Behind the bridge of an oud, one bar across the underside of the 2.2 mm spruce soundboard helps to keep the strings from tipping the bridge over. With the datum on that underside, at the soundboard's centreline and 62 mm from the tail, the bar ends against linings 4 mm high that lie 160.5 mm out on each side and run outwards towards the neck at 39° to the centreline. The bridge lifts the bar with a steady 49 N spread over the middle 141 mm, the soundboard should stay as free as possible near its edge, and 300 bars are needed a year.

Treated as a beam on its two ends, the bar sees 49 × (321 − 70) / 4 = 3.1 N m in the middle. A spruce section 6 mm wide and 12 mm high has a modulus of 144 mm³, so the stress is 21 MPa, about a third of what breaks spruce. That leaves room for a load that never goes away. Height is the cheap way to stiffness, so the bar stands on its narrow side with the grain along it.

Near the linings the moment falls away, and a full-height end would only hold the soundboard's edge still. The last 40 mm are therefore scooped down to 5 mm, where the bar keeps (5/12)³ = 7 % of its bending stiffness.

The bar is sawn from board. Its ends are mitred to the linings, so one long face is longer than the other, and the scoops are routed.

CAD program (FreeCAD, mm):

```python
"""First brace."""

import math
import FreeCAD as App
import Part
from FreeCAD import Vector

OUTLINE = [(380, 14), (136, 62), (296, 25), (530, 38)]
RIB_T = 2
LINING_W = 4
GLUE = 0.1
MAIN_HOLE, MAIN_Y = (71, 36), 315.5
BACKING = (0.5, 17)
BRACE_Y = [62, 140, 182, 258, MAIN_Y, 374, 432]  # the main hole splits the fifth
BRACE_W, BRACE_H, BRACE_END_H, SCOOP_L = 6, 12, 5, 40


def station(arcs, run, left=0):
    """The place at a distance along a curve and to the left of it."""
    x, y, heading = 0, 0, 0
    for k, (radius, turn) in enumerate(arcs):
        step = run if k == len(arcs) - 1 else min(run, radius * math.radians(abs(turn)))
        radius *= 1 if turn > 0 else -1
        ahead = heading + step / radius
        x += radius * (math.sin(ahead) - math.sin(heading))
        y += radius * (math.cos(heading) - math.cos(ahead))
        heading = ahead
        run -= step
    return x - left * math.sin(heading), y + left * math.cos(heading)


def run_at(y, inset=0):
    """Distance along the body's outline to a height above the tail."""
    low, high = 0, sum(radius * math.radians(abs(turn)) for radius, turn in OUTLINE) + 20
    while high - low > 1e-7:
        mid = (low + high) / 2
        low, high = (mid, high) if station(OUTLINE, mid, inset)[1] < y else (low, mid)
    return low


def half_width(y, inset=0):
    return station(OUTLINE, run_at(y, inset), inset)[0]


def brace_ends(k, side=1):
    """The X of a brace's left and right end, each on its long face towards the tail and on the one towards the neck."""
    wall = [side * half_width(BRACE_Y[k] + face * BRACE_W / 2, RIB_T + LINING_W) for face in (-1, 1)]
    other = [side * (MAIN_HOLE[0] + BACKING[1] + 3 * GLUE)] * 2 if BRACE_Y[k] == MAIN_Y else [-x for x in wall]
    return sorted([wall, other])


k = 0
side = 1

left, right = brace_ends(k, side)
outline = Part.makePolygon([
    Vector(left[0], -BRACE_W / 2, -BRACE_H),
    Vector(right[0], -BRACE_W / 2, -BRACE_H),
    Vector(right[1], BRACE_W / 2, -BRACE_H),
    Vector(left[1], BRACE_W / 2, -BRACE_H),
    Vector(left[0], -BRACE_W / 2, -BRACE_H),
])
brace = Part.Face(outline).extrude(Vector(0, 0, BRACE_H))

# each scoop starts level at the brace's end and curves down to its lower face
drop = BRACE_H - BRACE_END_H
scoop_r = (SCOOP_L**2 + drop**2) / (2 * drop)
half_angle = math.asin(SCOOP_L / scoop_r) / 2
for end, way in ((min(left), 1), (max(right), -1)):
    start = Vector(end, -BRACE_W, -BRACE_END_H)
    middle = Vector(
        end + way * scoop_r * math.sin(half_angle),
        -BRACE_W,
        -BRACE_END_H - scoop_r * (1 - math.cos(half_angle)),
    )
    tip = Vector(end + way * SCOOP_L, -BRACE_W, -BRACE_H)
    corner = Vector(end, -BRACE_W, -BRACE_H)
    profile = Part.Wire([
        Part.Arc(start, middle, tip).toShape(),
        Part.LineSegment(tip, corner).toShape(),
        Part.LineSegment(corner, start).toShape(),
    ])
    scoop = Part.Face(profile).extrude(Vector(0, 2 * BRACE_W, 0))
    brace = brace.cut(scoop)

result = brace
Part.show(result)
```
